Design the pivot pin on which a robot's brush arm swings ±10°. It works just above a wet floor.

Take the middle of the arm's lug as datum. The lug is 10 mm long with a 6 mm bore, and an M3 set screw enters it radially at its middle. The pin must turn with the lug, so that movement stays in the bearings. These are two lined bushes, 6 mm bore and 7 mm long, centred 8.6 mm either side of the datum. They sit in a fork whose outer faces are 12.1 mm forward and 13.5 mm back. Thrust is taken elsewhere; the pin only has to stay in.

The worst load is 120 N, square to the pin and 110.5 mm forward of the datum. A moving plate sweeps past 16.3 mm forward. The pin goes in from the back. We need nine a year.

First the bending. The moment is 120 × 110.5 = 13.3 N m, and over 17.2 mm between the bushes it gives about 830 N at the front one. At the lug's face, 3.6 mm away, the pin sees 3.0 N m, or roughly 143 MPa in a 6 mm section. Stainless 303 carries this, resists the water and turns easily.

The diameter is 5.98 mm, to run in the bushes and slide through the lug. A flat 5 mm long, about 0.5 mm deep, takes the set screw. It lies at the lug's middle, where the bending changes sign, so it costs little strength.

A 10 mm head stops the pin at the back and a circlip groove holds it at the front. Each leaves 0.3 mm to the fork, so neither carries thrust. The front end stops 15.5 mm from the datum, 0.8 mm short of the sweeping plate.

CAD program (FreeCAD, mm):

```python
"""Roll shaft, the pivot pin. It lies along z, which points back; the datum, the middle of the lug, is at z = FRAME_MID = 110.5."""

import FreeCAD as App
import Part
from FreeCAD import Vector

LEAD_IN = 0.3
FRAME_FRONT = 105.5
FRAME_T = 10
FRAME_MID = FRAME_FRONT + FRAME_T / 2
FORK_FRONT = 98.4
FORK_BACK = 124
ROLL_BUSH = (6, 8, 7)
ROLL_SHAFT_D = ROLL_BUSH[0] - 0.02
ROLL_CLIP = (5.7, 0.7, 1.3, 2.7, 1.2)  # DIN 471 6: groove, thickness, width, lug, eye
ROLL_HEAD_D, ROLL_HEAD_T, ROLL_SHAFT_END, ROLL_SHAFT_ROOM = 10, 2, 95, 0.3
ROLL_FLAT = 2.5
ROLL_FLAT_L = 5


def turn(corners):
    """Revolves a half section of (radius, z) corners about z."""
    points = [Vector(r, 0, z) for r, z in corners]
    section = Part.Face(Part.makePolygon(points + points[:1]))
    return section.revolve(Vector(0, 0, 0), Vector(0, 0, 1), 360)


def ring(r0, r1, z0, z1):
    base = Vector(0, 0, z0)
    return Part.makeCylinder(r1, z1 - z0, base).cut(Part.makeCylinder(r0, z1 - z0, base))


def block(length, width, z0, z1, at=(0, 0)):
    return Part.makeBox(length, width, z1 - z0, Vector(at[0] - length / 2, at[1] - width / 2, z0))


ROLL_HEAD_Z = FORK_BACK + ROLL_SHAFT_ROOM  # head and clip only keep the shaft in; the bushes' flanges take the thrust
ROLL_CLIP_Z = FORK_FRONT - ROLL_SHAFT_ROOM - ROLL_CLIP[1]


def roll_shaft_section():
    r, head = ROLL_SHAFT_D / 2, ROLL_HEAD_D / 2
    top = ROLL_HEAD_Z + ROLL_HEAD_T
    return [(0, ROLL_SHAFT_END), (r - LEAD_IN, ROLL_SHAFT_END), (r, ROLL_SHAFT_END + LEAD_IN), (r, ROLL_HEAD_Z),
            (head, ROLL_HEAD_Z), (head, top), (0, top)]


shaft = turn(roll_shaft_section())
shaft = shaft.cut(ring(ROLL_CLIP[0] / 2, ROLL_HEAD_D, ROLL_CLIP_Z - 0.1, ROLL_CLIP_Z + ROLL_CLIP[1]))
shaft = shaft.cut(block(ROLL_HEAD_D, 2, FRAME_MID - ROLL_FLAT_L / 2, FRAME_MID + ROLL_FLAT_L / 2, at=(0, -ROLL_FLAT - 1)))

result = shaft.removeSplitter()
Part.show(result)
```
